A 46 kg robot drives over mud, gravel and stair noses on two of these endless belts at up to 1.8 m/s, and 120 are needed a year. Each runs on two wheels 580 mm apart, adjustable by 3 mm, with a rim radius of 94 mm and 30 round grooves of 5.2 mm radius; measured from the wheel's middle plane, each wheel has two rims, from 5.5 to 45.5 mm on either side, and smooth rollers run on the inside of the lower run from 10.4 to 39.9 mm on the outer side. The hull lies 57.5 mm inward and the flipper 50.5 mm outward of that plane; the peak pull is 419 N, and the belt must neither skip a tooth nor walk off sideways.

Thirty grooves want a 20 mm pitch, so the cord must lie at a radius of 600 / 2π = 95.5 mm, 1.5 mm deep in a 3.5 mm belt. Natural rubber is cured round a ply of aramid cord wound on the mould's mandrel, which fixes that depth and the length of 88 teeth. About 65 turns of 22 kN stiffness each stretch 419 / (65 x 22,000) = 0.03 % at peak pull, so the pitch holds.

The belt is 95 mm wide, which leaves 10 mm to the hull and 3 mm to the flipper. A rib 10 mm wide and 7 mm high runs in the 11 mm gap between the rims and guides it. Teeth of 4.8 mm radius fill the inside, except in a lane from 9 to 41 mm where the rollers need a smooth path. Outside, a 6.5 mm cleat stands over every second tooth to hook stair noses.

The part in CadQuery (millimetres):

```python
"""Main track."""

import math
import cadquery as cq


def polar(r, angle):
    return r * math.cos(math.radians(angle)), r * math.sin(math.radians(angle))


WHEELBASE = 580
TRACK_W = 95
BELT_PITCH, WHEEL_TEETH, WHEEL_R = 20, 30, 94
CORD = WHEEL_TEETH * BELT_PITCH / (2 * math.pi) - WHEEL_R  # depth of the cords in the belt
CORD_T, CORD_EDGE, NOSE_W = 1, 2, 1  # the cord ply, the rubber beside it, and the grooves left by the mandrel's noses that it is wound on
BELT_T = 3.5
TOOTH_R = 4.8
CLEAT_H, CLEAT_FOOT, CLEAT_TOP = 6.5, 10, 7
GUIDE_W, GUIDE_H = 10, 7  # rib that runs between the wheel halves
ROLLER_LANE = (9, 41)  # from the belt's middle outward: no teeth where the rollers run


def belt_outline(r1, r2, length, z):
    """What a belt encloses on two wheels, the first at the origin and the second on +x."""
    turn = 90 - math.degrees(math.asin((r1 - r2) / length))
    (ax, ay), (bx, by) = polar(r1, turn), polar(r2, turn)
    return (
        cq.Workplane("XY", origin=(0, 0, z))
        .moveTo(ax, ay)
        .threePointArc((-r1, 0), (ax, -ay))
        .lineTo(length + bx, -by)
        .threePointArc((length + r2, 0), (length + bx, by))
        .close()
    )


def belt_stations(r1, r2, length, shift=0):
    """A place on the belt's inner face for each tooth, with x pointing out of the loop; the first lies shift pitches from -x."""
    lean = math.asin((r1 - r2) / length)
    run, p1, p2 = length * math.cos(lean), r1 + CORD, r2 + CORD
    wrap1, wrap2 = p1 * (math.pi / 2 + lean), p2 * (math.pi / 2 - lean)
    half = wrap1 + run + wrap2
    count, places = 2 * round(half / BELT_PITCH), []
    for k in range(count):
        way = 2 * half * (k + shift) / count
        s, sense = (way, 1) if way <= half else (2 * half - way, -1)
        angle = math.degrees(math.pi - min(s, wrap1) / p1 - max(s - wrap1 - run, 0) / p2)
        share = min(max(s - wrap1, 0) / run, 1)
        x, y = polar(r1 + (r2 - r1) * share, angle)
        places.append(cq.Location((x + length * share, sense * y, 0), (0, 0, 1), sense * angle))
    return places


def cord_ply(r2, length, width):
    """Aramid cord, wound on the mould's mandrel at 1.4 mm pitch; drawn as one ply"""
    ply_w = width - 2 * CORD_EDGE
    inside = belt_outline(WHEEL_R + CORD - CORD_T / 2, r2 + CORD - CORD_T / 2, length, -ply_w / 2).extrude(ply_w)
    return (
        belt_outline(WHEEL_R + CORD + CORD_T / 2, r2 + CORD + CORD_T / 2, length, -ply_w / 2)
        .extrude(ply_w)
        .cut(inside)
    )


def track(r2, length, width, lane=None):
    """A belt with a lane has a guide rib too."""
    stations, ply = belt_stations(WHEEL_R, r2, length), cord_ply(r2, length, width)
    side = cq.Workplane("XY", origin=(0, 0, -width / 2))

    cleat = (
        cq.Workplane("XY", origin=(0, 0, -width / 2))
        .polyline([
            (BELT_T - 1, -CLEAT_FOOT / 2),
            (BELT_T + CLEAT_H, -CLEAT_TOP / 2),
            (BELT_T + CLEAT_H, CLEAT_TOP / 2),
            (BELT_T - 1, CLEAT_FOOT / 2),
        ])
        .close()
        .extrude(width)
        .val()
    )
    cleats = cq.Workplane("XY").pushPoints(stations[::2]).eachpoint(lambda loc: cleat.moved(loc))

    teeth = side.pushPoints(stations).circle(TOOTH_R).extrude(width)
    noses = (
        cq.Workplane("XY", origin=(0, 0, -width / 2))
        .pushPoints(belt_stations(WHEEL_R, r2, length, 0.5))
        .rect(2 * CORD - CORD_T, NOSE_W)
        .extrude(width)
    )
    hollow = belt_outline(WHEEL_R, r2, length, -width / 2).extrude(width).cut(teeth).union(noses)

    belt = (
        belt_outline(WHEEL_R + BELT_T, r2 + BELT_T, length, -width / 2)
        .extrude(width)
        .union(cleats)
        .cut(hollow)
    )
    if lane:
        belt = belt.cut(belt_outline(WHEEL_R, r2, length, lane[0]).extrude(lane[1] - lane[0]))
        guide = (
            belt_outline(WHEEL_R + CORD, r2 + CORD, length, -GUIDE_W / 2)
            .extrude(GUIDE_W)
            .cut(belt_outline(WHEEL_R - GUIDE_H, r2 - GUIDE_H, length, -GUIDE_W / 2).extrude(GUIDE_W))
        )
        belt = belt.union(guide)
    return belt.cut(ply)


MAIN_BELT = (WHEEL_R, WHEELBASE, TRACK_W)

result = track(*MAIN_BELT, ROLLER_LANE)
```
